The lower face of a robot's helmet, round its depth camera, is also what fixes the whole helmet: the other shells are joined to its edges. The datum is the camera's centre on the front face of the head's inner frame. The camera is 72 mm wide and 20 high, and stands 38 mm forward. The frame takes six screws of 2.9 mm, at 44 mm to each side and 11 above, 36 and 24 below, and 32 and 38 below. The helmet's curved outer skin, which this part continues, is about 52 mm ahead of the frame in the middle. The visor begins 24 mm above the datum and the jaw 48 below. Black, 100 a year.

The skin curves both ways and the screws sit deep behind it, a shape that powder printing in PA12 makes without a tool. For 100 a year that decides it. The wall is 2.4 mm, painted black.

Since all of the helmet hangs on this piece, six pillars 8 mm across run from the skin straight back to the frame. The screw heads sit 26 mm in front of the frame, at the bottom of wells, so a 32 mm screw has 6 mm left to bite. Below the head the pillar has 2.3 mm of wall round its hole. Round the 6.2 mm well only 0.9 mm is left, which is thin, but the screw's clamping does not pass there. The helmet's weight does, as the skin joins the pillar through this ring, of π/4 × (8² − 6.2²) = 20 mm². A helmet taken at half a kilogram, with its centre some 100 mm behind the rings, puts 5 × 100 / 42 = 12 N on the upper two, or 0.3 MPa. Ten times that in a jolt is 3 MPa, where PA12 bears over 40.

The camera looks through an opening of 73 × 21 mm, half a millimetre clear on each side. The plate's sides sweep back and up to meet the helmet's shells.

The part in build123d (millimetres):

```python
"""Face plate. x runs across, y to the back of the head and z up; the brief's datum lies at (0, -84, 1622)."""

import math
from functools import cache
from build123d import *

SCREWS = {2: (0.4, 2.4, 3.8, 1.5), 2.5: (0.45, 2.9, 4.5, 2), 3: (0.5, 3.4, 5.5, 2.5), 4: (0.7, 4.5, 7, 3), 5: (0.8, 5.5, 8.5, 4),
          6: (1, 6.6, 10, 5), 8: (1.25, 9, 13, 6), 10: (1.5, 11, 16, 8), 12: (1.75, 13.5, 18, 10)}
FACE_Y = -84
FACE_GRIP = 26
CAMERA = (72, 38, 20)
CAMERA_Z = 1622
FACE_SCREWS = [(s * x, z) for s in (1, -1) for x, z in ((44, 1633), (36, 1598), (32, 1584))]
UP, DOWN = (Align.CENTER, Align.CENTER, Align.MIN), (Align.CENTER, Align.CENTER, Align.MAX)
X, Y, Z = Vector(1, 0, 0), Vector(0, 1, 0), Vector(0, 0, 1)


def on(point, normal):
    """A place on a face, with z pointing out of it."""
    return Plane(point, z_dir=normal).location


def rounded_loop(corners):
    """A closed wire through corners (point, radius)."""
    spans = []
    for (before, _), (here, radius), (after, _) in zip([corners[-1], *corners], corners, [*corners[1:], corners[0]]):
        back, ahead = (before - here).normalized(), (after - here).normalized()
        half = math.radians(back.get_angle(ahead)) / 2
        reach = radius / math.tan(half)
        spans.append((here + back * reach, here + (back + ahead).normalized() * (radius / math.sin(half) - radius), here + ahead * reach) if radius else (here,))
    edges = []
    for span, following in zip(spans, spans[1:] + spans[:1]):
        if len(span) > 1:
            edges.append(Edge.make_three_point_arc(*span))
        if (span[-1] - following[0]).length > 1e-5:
            edges.append(Edge.make_line(span[-1], following[0]))
    return Wire(edges)


def rounded_wire(corners):
    """A flat outline through corners (u, v) or (u, v, radius)."""
    return rounded_loop([(Vector(u, v), radius[0] if radius else 0) for u, v, *radius in corners])


def outline(corners):
    return Face(rounded_wire(corners))


def both_sides(half):
    """A symmetric outline's corners from those of its right half."""
    return [*half, *((-u, *rest) for u, *rest in reversed(half) if u)]


def oblong(u0, u1, v0, v1, radius=0):
    return [(u0, v0, radius), (u1, v0, radius), (u1, v1, radius), (u0, v1, radius)]


def prism(corners, axis, start, end, mode=Mode.ADD):
    """Extrudes an outline along x (corners y, z), y (corners x, z) or z (corners x, y)."""
    plane, way = {"x": (Plane.YZ, X), "y": (Plane.XZ, Y), "z": (Plane.XY, Z)}[axis]
    return extrude(Pos(way * start) * (plane * outline(corners)), abs(end - start), dir=way * (1 if end > start else -1), mode=mode)


def cut(corners, axis, start, end):
    prism(corners, axis, start, end, Mode.SUBTRACT)


def post(places, d, height):
    with Locations(*places):
        Cylinder(d / 2, height, align=UP)


def bore(places, d, depth):
    with Locations(*places):
        Cylinder(d / 2, depth, align=DOWN, mode=Mode.SUBTRACT)


def screw_holes(seats, m, grip, sunk=0):
    """Clearance holes under the seats of screw heads, with counterbores above them."""
    bore(seats, SCREWS[m][1], grip)
    if sunk:
        bore([seat * Pos(0, 0, sunk) for seat in seats], SCREWS[m][2] + 0.7, sunk)


def face_seats(points, y, normal):
    return [on((x, y, z), normal) for x, z in points]


WALL = 2.4
HELMET = [(1540, 52, -118, 52, 0.42), (1562, 65, -126, 70, 0.42), (1590, 74.5, -131, 87, 0.38), (1618, 80.5, -135, 99, 0.29), (1648, 87, -143, 106, 0.22), (1672, 90, -145, 108, 0.2), (1696, 88, -134, 105, 0.17),
          (1718, 79, -111, 95, 0.13), (1735, 62, -80, 76, 0.08), (1745, 39, -48, 49, 0.04), (1750, 10, -11, 13, 0)]
VISOR_Z = 1646


def shell(outer, inner, pillars=(), d=9):
    """A cover: the room is taken out, less a pillar from each seat on the frame to the wall."""
    add(outer)
    add(inner.cut(*(seat * Solid.make_cylinder(d / 2, 70) for seat in pillars)) if pillars else inner, mode=Mode.SUBTRACT)


@cache
def helmet_body(wall=0.0):
    wires = []
    for k, (z, w, front, back, narrow) in enumerate(HELMET):
        below, above = HELMET[max(k - 1, 0)], HELMET[min(k + 1, len(HELMET) - 1)]
        lean = math.atan2(max(below[1] - above[1], 0), above[0] - below[0])
        side, z = wall * math.cos(lean), z - wall * math.sin(lean) - (k == 0) * bool(wall)
        points = []
        for i in range(24):
            u, v = (math.copysign(abs(c) ** 0.8, c) for c in (round(math.sin(i * math.pi / 12), 9), round(math.cos(i * math.pi / 12), 9)))
            points.append(Vector((w - side) * u * (1 - narrow * min(v, 0) ** 2), (front + back) / 2 + ((back - front) / 2 - side) * v, z))
        wires.append(Wire([Edge.make_spline(points, periodic=True, parameters=list(range(25)))]))
    return Solid.make_loft(wires)


def face_zone():
    with BuildPart() as zone:
        prism([(-160, 1574), (-98, 1574, 6), (-39, 1626, 14), (-14, 1635, 2), (-12, 1664, 2), (-92, 1624), (-160, 1624)], "x", -100, 100)
        prism(both_sides([(49, 1620), (52, VISOR_Z)]), "y", -160, FACE_Y)
    return zone.part


seats = face_seats(FACE_SCREWS, FACE_Y, -Y)
with BuildPart() as face:
    shell(helmet_body(), helmet_body(WALL), seats, 8)
    add(face_zone(), mode=Mode.INTERSECT)
    post(seats, 8, 12)
    cut(oblong(-CAMERA[0] / 2 - 0.5, CAMERA[0] / 2 + 0.5, CAMERA_Z - 10.5, CAMERA_Z + 10.5, 8), "y", -160, FACE_Y)
    screw_holes(face_seats(FACE_SCREWS, FACE_Y - FACE_GRIP, -Y), 3, FACE_GRIP, 40)

result = face.part
```
